In a flat rotary joint this part stands on a plate at z = 0, straddles the servo and holds the joint's bearing on the servo's axis, against a pull of about 85 N. The servo's gear tower is 20 mm wide, reaches from x = -17 to 10 mm and up to z = 6 (behind it the case runs on to x = -30 mm, up to z = 3.5), and has an 11 mm collar on the axis; its two M3 screws come from below at x = 14, y = ±5, the plate offers M2 screws at (±9.5, ±13.3) and 2 mm dowels standing 3 mm high at (0, ±15), and the bearing, 15 mm in bore and 4 mm wide, starts at z = 8. Out to 22 mm radius a rotor turns above z = 8, and the fixed end of three stacked 1.3 mm wires, which lie round the part from 20 to 31 mm radius, must be held at 34° from x; 12 a year.

Everything here is tied to the servo's height: its tower ends at z = 6 and the bearing starts at z = 8. I print the part solid in PLA on its base, with support under the slot's roof, where the bore's rim would otherwise sag into the tower's 0.2 mm of room, and mill the spigot to size, because a printed diameter wouldn't fit a bearing.

The body is a disc of 19.5 mm radius with a slot 20.4 mm wide and 6.2 mm high for the tower. That leaves a roof of only 1.4 mm, and 1.8 mm under the bearing, so the sides and the nose end stay solid and support it.

The spigot is 14.96 mm in diameter and 3.8 mm high. With the bearing bonded on, 85 N over the 3.4 mm below its chamfer, π × 15 × 3.4 = 160 mm², is 0.5 MPa.

One dowel sits in a round hole and the other in a slot, so the part is located without fighting the plate's hole spacing. Screws enter brass inserts from below. A small hook at 34° keeps the three wires stacked against the disc, but alone it wouldn't hold them: its gap is 1.4 mm for 1.3 mm wires, and it ends only 0.1 mm above the stack, so they could slide and lift out. A lashing therefore ties them to it. Its way, 2 mm wide, runs down the disc's side behind the wires, 0.8 mm deep, and out under the hook's wall. The hook is 6 mm long, so that 4 mm of its floor remain beside the way.

I lay flat polyester lacing tape in the way, about 1.2 mm wide and 0.3 mm thick, press the wires in, and knot the tape tight round wires and wall before the rotor goes on. The knot lies outside the wall and below z = 6, clear of the rotor, and gets a drop of glue. Drawn to 10 N, the tape presses the stack against the wall with 2 × 10 = 20 N. Even at a friction of 0.1, as on PTFE insulation, tape and wall together hold 2 × 0.1 × 20 = 4 N; I reckon that the bent wires pull with about 1 N.

CAD program (CadQuery, mm):

```python
"""Wrist carrier. Bridges the servo, and carries the bearing on a spigot round the servo's collar."""

import cadquery as cq

PLY = 1.6  # the plate lies on a face of two such layers
FACE = 2 * PLY
M2_INSERT = 3
M3_INSERT = 4
WIRE_D = 1.3
SERVO_L = 40
SERVO_W = 20
SERVO_NOSE = 10
SERVO_MID = SERVO_NOSE - SERVO_L / 2
EAR_T = 3
EAR_HOLES = [(SERVO_MID + x, y) for x in (24, -24) for y in (5, -5)]
SERVO_TOWER = 9
COLLAR_D = 11
SERVO_ROOM = 0.2
BEARING_BORE = 15
BEARING_W = 4
BEARING_PLAY = 0.04  # bond line of a bearing's seats, which are machined after printing
INNER_SHOULDER = 16.6
PLATE_T = 3
PLATE_TOP = FACE + PLATE_T
CARRIER_R, CARRIER_TOP_R, CARRIER_H = 19.5, 18, 7.6
CARRIER_SCREWS = [(x, y) for x in (9.5, -9.5) for y in (13.3, -13.3)]
CARRIER_DOWELS, DOWEL_D, DOWEL_L = [(0, 15), (0, -15)], 2, 6
CLIP_ANGLE, CLIP_FLOOR, CLIP_H, CLIP_T, CLIP_W = 34, 0.6, 4.6, 1.6, 6  # keeps the three wires' fixed end against the carrier
LASH_W, LASH_DEPTH = 2, 0.8  # way for the lacing tape that ties the wires to the clip
BEARING_Z, SPIGOT_H = PLATE_TOP + CARRIER_H + 0.4, BEARING_W - 0.2

bore, spigot = COLLAR_D / 2 + 0.2, (BEARING_BORE - BEARING_PLAY) / 2
seat = BEARING_Z - PLATE_TOP
top = seat + SPIGOT_H
carrier = (
    cq.Workplane("XZ")
    .polyline([(bore, 0), (CARRIER_R, 0), (CARRIER_R, 3), (CARRIER_TOP_R, CARRIER_H), (INNER_SHOULDER / 2, CARRIER_H), (INNER_SHOULDER / 2, seat),
               (spigot, seat), (spigot, top - 0.4), (spigot - 0.4, top), (bore, top)])
    .close()
    .revolve(360, (0, 0, 0), (0, 1, 0))
)
servo = (
    cq.Workplane("XY")
    .box(SERVO_L, SERVO_W + 2 * SERVO_ROOM, SERVO_TOWER - EAR_T + SERVO_ROOM, centered=(False, True, False))
    .translate((SERVO_NOSE + SERVO_ROOM - SERVO_L, 0, 0))
)
ear_holes = cq.Workplane("XY").pushPoints(EAR_HOLES[:2]).circle(M3_INSERT / 2).extrude(5.8)
screw_holes = cq.Workplane("XY").pushPoints(CARRIER_SCREWS).circle(M2_INSERT / 2).extrude(5)
carrier = carrier.cut(servo).cut(ear_holes).cut(screw_holes)

# one dowel locates it, and the other clocks it in a slot
dowel_depth = DOWEL_L - PLATE_T + 0.6
dowel_hole = cq.Workplane("XY").pushPoints(CARRIER_DOWELS[:1]).circle(DOWEL_D / 2 + 0.05).extrude(dowel_depth)
dowel_slot = cq.Workplane("XY").pushPoints(CARRIER_DOWELS[1:]).slot2D(1 + DOWEL_D + 0.1, DOWEL_D + 0.1, 90).extrude(dowel_depth)
carrier = carrier.cut(dowel_hole).cut(dowel_slot)

gap, back = CARRIER_R + WIRE_D + 0.1, CARRIER_R + WIRE_D + 0.1 + CLIP_T
clip = (
    cq.Workplane("XZ")
    .polyline([(CARRIER_R - 1, 0), (back, 0), (back, CLIP_H), (gap, CLIP_H), (gap, CLIP_FLOOR), (CARRIER_R - 1, CLIP_FLOOR)])
    .close()
    .extrude(CLIP_W / 2, both=True)
    .rotate((0, 0, 0), (0, 0, 1), CLIP_ANGLE)
)
# the tape passes behind the wires, and out under the clip's wall
lash = (
    cq.Workplane("XZ")
    .polyline([(CARRIER_R - LASH_DEPTH, 0), (back + 1, 0), (back + 1, CLIP_FLOOR), (gap, CLIP_FLOOR), (gap, CARRIER_H), (CARRIER_R - LASH_DEPTH, CARRIER_H)])
    .close()
    .extrude(LASH_W / 2, both=True)
    .rotate((0, 0, 0), (0, 0, 1), CLIP_ANGLE)
)

result = carrier.union(clip).cut(lash)
```
